We need the bearing body on which a robot's front axle rocks, 3° each way. Datum: the rocking axis, which runs fore and aft, and the axle's middle.

- A fixed 16 mm pin passes through two flanged bronze bushes, 22 mm outside and 24 long, with flanges 2 mm thick. They face two chassis plates 94.8 mm apart; leave 0.8 mm end play.
- Two upright steel webs, 5 mm thick with outer faces 56 mm apart, carry your part. Their holes will be cut to suit it.
- A beam lies 22.8 mm below the axis, with an 18 mm hole on the vertical centreline.
- On that same line, 42 mm above the axis, is the head of an M5 socket screw. It is tightened from below with a 4 mm key before the pin goes in.

Load: 1.6 kN across the axis, bumps included. Floors are wet and hosed. 50 a year.

The webs are steel and the bushes must line up, so this is a length of thick-walled S235 tube, welded in and reamed afterwards. Welding would pull a finished bore out of true. The tube starts with a 20 mm bore and is bored and reamed to 22 right through, so one setting aligns both bush seats.

Length: 94.8 less two 2 mm flanges and 0.8 play gives 90 mm. The outside is 34 mm, which leaves a 6 mm wall round the bushes and 5.8 mm above the beam. Each bush carries 800 N on 16 x 24 mm, or 2 MPa, so nothing longer is needed.

A 12 mm hole crosses the middle from top to bottom. It lets the 4 mm key through to the screw above, and afterwards drains any water that gets past the bushes.

The part in CadQuery (millimetres):

```python
"""Pivot tube. Along x. The cross hole drains it, and is the key's way to the M5 screw above."""

import cadquery as cq

BUSH_D = 22
PIVOT_TUBE = (34, 90)

d, length = PIVOT_TUBE
tube = cq.Workplane("YZ").circle(d / 2).circle(BUSH_D / 2).extrude(length / 2, both=True)
cross_hole = cq.Workplane("XY").circle(12 / 2).extrude(d, both=True)

result = tube.cut(cross_hole)
```
